The operator starts our generator set at a small key-switch monitor on the engine's side. Please design what holds it.

On the block is a flat upright pad with two M8 threads, 55 mm apart and level. Measure from the front one: x rearward, y outward from the pad, z up. The pad covers x = -20 to 75, z = -20 to 20.

The monitor is 216 mm wide, 146 mm high and 32 mm deep, and weighs 0.8 kg. The middle of its back belongs at (69, 43, 98), with its face looking outward and 33° upward. Four M5 threads in its back lie at x = -3 and 57, 10 mm below and 36 mm above that middle, along the slope. Two cables leave the back at x = 107 and 135, and three more leave the lower edge at x = -9, 7 and 129.

The diesel, a four-stroke six at 1500 rpm, shakes it all day, and someone will lean a hand on the top edge: take 150 N, square to the face. The pad's bolts should be reachable with the monitor fitted. We make 60 sets a year.

One strip of sheet with two bends joins an upright pad to a sloping monitor: a leg on the pad, a level shelf outward, and a back plate rising at 57°. Laser cutting and bending need no tooling, and S235 bends easily.

The strip is 95 mm wide, the same as the pad. It ends at x = 75, so the cables at x = 107 and 135 leave the monitor's back freely.

A hand on the top edge sets the least thickness. It pushes 143 mm from the lower bend, so the moment is 150 × 143 = 21,500 N·mm. At 2.4 mm thick the stress would be 236 MPa, just over yield. At 6.35 mm the strip's modulus is 638 mm³ and the stress 34 MPa.

The shaking asks for more, and sets the thickness. Six cylinders at 1500 rpm fire 75 times a second. With the monitor as a rigid block and the strip bending between the pad's top and the lower M5 screws, the monitor would rock at about 75 to 80 Hz on 4.76 mm sheet, so it would resonate all day. The strip is therefore 6.35 mm thick: that is 2.4 times as stiff and lifts the monitor to about 115 Hz.

The shelf lies 39 mm above the M8 bolts. The monitor's lower edge therefore stays above them too, and a socket reaches them straight from the side, once the two cables that hang before the front bolt are held aside.

The part in FreeCAD (millimetres):

```python
"""Monitor bracket.

The origin lies inside the engine: x points rearward, z up, and -y outward from the pad.
The pad's front M8 thread opens at (445, -147, 292).
"""

import math

import FreeCAD as App
import Part
from FreeCAD import Vector

T64 = 6.35  # keeps the monitor's rocking well above the engine's firing rate
CLEAR = {4: 4.5, 5: 5.5, 6: 6.6, 8: 9, 10: 11, 12: 13.5, 16: 17.5, 24: 26}  # clearance holes
X, Y, Z = Vector(1, 0, 0), Vector(0, 1, 0), Vector(0, 0, 1)


def outline(points):
    """A closed polygon of (point, radius) pairs; a radius above zero rounds that corner."""
    corners = []
    for i, (p, radius) in enumerate(points):
        if not radius:
            corners.append([p])
            continue
        u = (points[i - 1][0] - p).normalize()
        v = (points[(i + 1) % len(points)][0] - p).normalize()
        half = u.getAngle(v) / 2
        start = p + u * (radius / math.tan(half))
        middle = p + (u + v).normalize() * (radius / math.sin(half) - radius)
        end = p + v * (radius / math.tan(half))
        corners.append([start, middle, end])
    edges = []
    for corner, following in zip(corners, corners[1:] + corners[:1]):
        if len(corner) == 3:
            edges.append(Part.Arc(*corner).toShape())
        edges.append(Part.LineSegment(corner[-1], following[0]).toShape())
    return Part.Face(Part.Wire(edges))


def folded(points, thickness):
    """The section of a bent sheet: the points follow one face, and the metal lies to their left."""
    radius = thickness * (1 if thickness < 3 else 1.25)
    left = [X.cross(b - a).normalize() for a, b in zip(points, points[1:])]
    near, far = [], []
    for p, a, b in zip(points, [left[0], *left], [*left, left[-1]]):
        q, turn = p + (a + b) * (thickness / (1 + a.dot(b))), a.cross(b).x
        radii = (0, 0) if abs(turn) < 1e-9 else (radius + thickness, radius)[::1 if turn > 0 else -1]
        near.append((p, radii[0]))
        far.append((q, radii[1]))
    return outline(near + far[::-1])


NEAR_WALL = -135
PAD_Y = NEAR_WALL - 12  # face of the pad
MONITOR_BRACKET_BOLTS = [Vector(x, PAD_Y - T64, 292) for x in (445, 500)]
MONITOR_TILT = 57
MONITOR = App.Placement(Vector(514, -190, 390), App.Rotation(X, MONITOR_TILT))  # middle of its back
MONITOR_SCREWS = [Vector(x, y, -T64) for x in (-72, -12) for y in (-10, 36)]

low, high = (MONITOR.multVec(Vector(0, y, 0)) for y in (-70, 50))
section = folded(
    [
        Vector(425, high.y, high.z),
        Vector(425, low.y, low.z),
        Vector(425, PAD_Y - T64, low.z),
        Vector(425, PAD_Y - T64, 274),
    ],
    T64,
)
bracket = section.extrude(X * (520 - 425))

holes = [Part.makeCylinder(CLEAR[8] / 2, T64, p, Y) for p in MONITOR_BRACKET_BOLTS]
out = MONITOR.Rotation.multVec(Z)
holes += [Part.makeCylinder(CLEAR[5] / 2, T64, MONITOR.multVec(p), out) for p in MONITOR_SCREWS]

result = bracket.cut(holes)
Part.show(result)
```
